A servo motor's power connector stands on a hollow pedestal on top of the housing. Datum: the housing's flat top and the centre of its lead hole; mm.

- Housing: lead hole 20; M3 threads on a 27 square; its rear edge is 23.5 from the centre.
- Gasket under the foot: 39.2 square, corners of 6.6, 2 thick, to be squeezed by a fifth.
- Connector: flange 34.9 square, holes on the same 27 square, rear shell 25.4 in diameter; solder cups reach 11 below the flange.
- Gasket under the connector: 37 square, 1 thick, with 5.4 holes round the screws, to be squeezed by 15 %.
- The leads need 10 between housing and cups.
- Height: 30 at most.
- The connector's shell must be earthed to the housing through this part.
- IP65; 5,000 a year.

It is a small hollow tower with tapered walls, which makes it a natural die casting, in A380. With the connector's cups 11 mm below its flange, a height of 21 mm leaves the leads almost 11 mm.

Earthing shapes both ends. The foot's gasket lies in a recess 1.6 mm deep, so a bare rim nearly 3 mm wide stands on the housing. On top, four bare pads of 5 mm reach 0.85 mm up through the connector's gasket and touch its flange. The same pads and rim stop the rubber at the right squeeze, however hard the screws are pulled.

The foot is 46 mm square, just inside the housing's edge, and the body narrows to about 38 mm at the top. The inside is a cross, which leaves metal in the corners for the screws. These run right through and are cored from below for 15 mm, then drilled 3.4 mm. The top is 3.5 mm thick, with an opening that clears the shell.

CAD program (build123d, mm):

```python
"""Pedestal."""

import functools
from build123d import *

EDGE_R = 1.5
STOCK = 0.5  # on faces that are machined
CLEAR = {3: 3.4, 4: 4.5, 5: 5.5}
PEDESTAL_CORING = (4.6, 15)
POWER_SHELL = (34.9, 27, 28.6, 25.4)
POWER_HOLE_D = 27
GASKET_GAP = 0.85
FOOT_W, FOOT_H, FOOT_SLOPE, PEDESTAL_W, PEDESTAL_H, PEDESTAL_DRAFT, PEDESTAL_R = 46, 6, 12, 40.5, 21, 4, 3
PEDESTAL_ROOM, PEDESTAL_TOP = (16, 8.5, 15.2), 3.5
EARTH_PAD_D = 5  # four bare pads stand through the power gasket: they set its squeeze and earth the shell
RECESS_W = 40
RECESS_R = 7
RECESS_DEPTH = 1.6
BASE = (Align.CENTER, Align.CENTER, Align.MIN)


def pinwheel(u, v):
    """A point and its three quarter turns about the axis."""
    return [(u, v), (-v, u), (-u, -v), (v, -u)]


def square_pattern(spacing):
    return pinwheel(spacing / 2, spacing / 2)


def disc(radius, at=(0, 0)):
    with BuildSketch() as sketch:
        with Locations(at):
            Circle(radius)
    return sketch.sketch


def rounded_square(width, radius):
    with BuildSketch() as sketch:
        RectangleRounded(width, width, radius)
    return sketch.sketch


def cross(half, arm, floor, edge=EDGE_R, ridge=None):
    with BuildSketch() as sketch:
        Rectangle(2 * half, 2 * arm)
        Rectangle(2 * arm, 2 * half)
        Circle(floor)
        if ridge:
            Rectangle(*ridge, align=(Align.CENTER, Align.MIN))
        fillet(sketch.vertices(), edge)
    return sketch.sketch


def drafted(outline, start, end, angle, nose=0):
    """The outline drawn from z = start to z = end, narrowing by the draft angle; nose rounds the far edge."""
    with BuildPart() as prism:
        extrude(outline, amount=abs(end - start), dir=(0, 0, 1))
        draft(prism.faces().filter_by(Plane.XY, reverse=True), Plane.XY, angle)
        if nose:
            fillet(prism.faces().sort_by(Axis.Z)[-1].edges(), nose)
    return (prism.part if end > start else prism.part.mirror(Plane.XY)).moved(Location((0, 0, start)))


def coring(places, d, depth):
    """Tapered pins that hollow a casting's bosses from its joint face."""
    return [drafted(disc(d / 2, place), -STOCK, depth, 1.7 if depth > 20 else 2.5, nose=0.8) for place in places]


@functools.cache
def pedestal_casting():
    face, top = -STOCK, PEDESTAL_H + STOCK
    with BuildPart() as casting:
        add(drafted(rounded_square(FOOT_W, PEDESTAL_R + 1), face, FOOT_H, FOOT_SLOPE, nose=1.2))
        add(drafted(rounded_square(PEDESTAL_W, PEDESTAL_R + 1), FOOT_H, top, PEDESTAL_DRAFT, nose=1.2))
        for place in square_pattern(POWER_SHELL[1]):
            add(drafted(disc(EARTH_PAD_D / 2 + STOCK, place), top, top + GASKET_GAP, 10))
        add(drafted(cross(*PEDESTAL_ROOM, edge=2), face, PEDESTAL_H - PEDESTAL_TOP, 2.5, nose=0.8), mode=Mode.SUBTRACT)
        add(drafted(disc(POWER_HOLE_D / 2), PEDESTAL_H - PEDESTAL_TOP, top, 4), mode=Mode.SUBTRACT)
        add(coring(square_pattern(POWER_SHELL[1]), *PEDESTAL_CORING), mode=Mode.SUBTRACT)
    return casting.part


with BuildPart() as pedestal:
    add(pedestal_casting())
    split(bisect_by=Plane.XY)
    split(bisect_by=Plane.XY.offset(PEDESTAL_H), keep=Keep.BOTTOM)
    with Locations(*[(u, v, PEDESTAL_H) for u, v in square_pattern(POWER_SHELL[1])]):
        Cylinder(EARTH_PAD_D / 2, GASKET_GAP, align=BASE)
    extrude(rounded_square(RECESS_W, RECESS_R), amount=RECESS_DEPTH, mode=Mode.SUBTRACT)
    with Locations(*square_pattern(POWER_SHELL[1])):
        Hole(CLEAR[3] / 2)

result = pedestal.part
```
